- Sets the spring lever of a monitor arm: turned with a hex key, it moves a nut along its axis. Datum: the underside of a thrust washer (8.1 mm bore, 14 mm outside, 0.5 mm thick), with depths measured down from it.
- The nut has an M12 × 1.25 thread 11.3 mm long. Its top travels from 0.5 to 20.5 mm depth.
- Above the washer a threaded gland with an 8.1 mm bore, 4.5 mm long, guides the screw and takes its upward push. The key comes in through the gland.
- Below, an 8.1 mm drilled hole in cast aluminium starts at about 32 mm depth, in a floor that slopes by 14°; its full diameter ends at 36.5 mm, in a 118° drill point (its flank slopes by 31°).
- The screw enters from above, through a hole of about 15 mm.
- Axial load: about 700 N up or 500 N down, changing as the arm moves.
- 50,000 a year, indoors.

The push changes direction with every lift of the arm, so the screw is held at both ends. A journal of 7.95 mm runs in each 8.1 mm hole; the 0.15 mm of play absorbs the scatter of heading and hardening.

The thread is 30 mm long and ends in a shoulder at the top. The thread runs right up to this shoulder, so under the washer it offers only about 47 mm² (11.2 mm pitch diameter less the 8.1 mm bore), and 700 N gives 15 MPa. The lower journal ends in a cone that matches the drill point and spreads 500 N over 50 mm², about 10 MPa on the aluminium.

The upper journal is 5 mm long, enough to pass washer and gland, and holds a 4 mm hexagon socket 3 mm deep.

Both journals are thinner than the thread's core, so the screw can be cold headed from 23MnB4 bolt steel and its thread rolled through, with no undercuts. It is hardened to class 8.8 and zinc plated.

CAD program (OpenSCAD, mm):

```openscad
// Adjusting screw. Z points up along its axis; the thrust washer's underside lies at Z = 8.5 (SHOULDER_Z).

$fn = 96;
eps = 0.01;

KEY_SOCKET = [4, 3];
NUT_TOP = 8;
ADJUSTER_D = 12;
ADJUSTER_L = 30;
JOURNAL_D = 7.95;
JOURNAL_HOLE = 8.1;  // the play takes up the scatter of heading and hardening
NECK_L = 5;
PILOT_L = 6.5;
DRILL_POINT = 31;
SHOULDER_Z = NUT_TOP + 0.5;
PILOT_Z = SHOULDER_Z - ADJUSTER_L - PILOT_L;

// A profile of [radius, z] revolved about Z.
module turned(corners) {
    rotate_extrude() polygon(corners);
}

module hexagon(flats, z, height) {
    translate([0, 0, z]) cylinder(d = flats / cos(30), h = height, $fn = 6);
}

// The adjusting screw's lower journal, or its hole, with a drill's point.
function adjuster_pilot(d) = [
    [d / 2, PILOT_Z + PILOT_L],
    [d / 2, PILOT_Z + (d - JOURNAL_HOLE) / 2 * tan(DRILL_POINT)],
    [0, PILOT_Z - JOURNAL_HOLE / 2 * tan(DRILL_POINT)]
];

function adjuster_profile(d) =
    let (r = JOURNAL_D / 2, top = SHOULDER_Z + NECK_L)
    concat(
        [[0, top], [r, top], [r, SHOULDER_Z], [d / 2, SHOULDER_Z], [d / 2, SHOULDER_Z - ADJUSTER_L]],
        adjuster_pilot(JOURNAL_D)
    );

module screw() {
    difference() {
        turned(adjuster_profile(ADJUSTER_D));
        hexagon(KEY_SOCKET[0], SHOULDER_Z + NECK_L - KEY_SOCKET[1], KEY_SOCKET[1] + eps);
    }
}

screw();
```
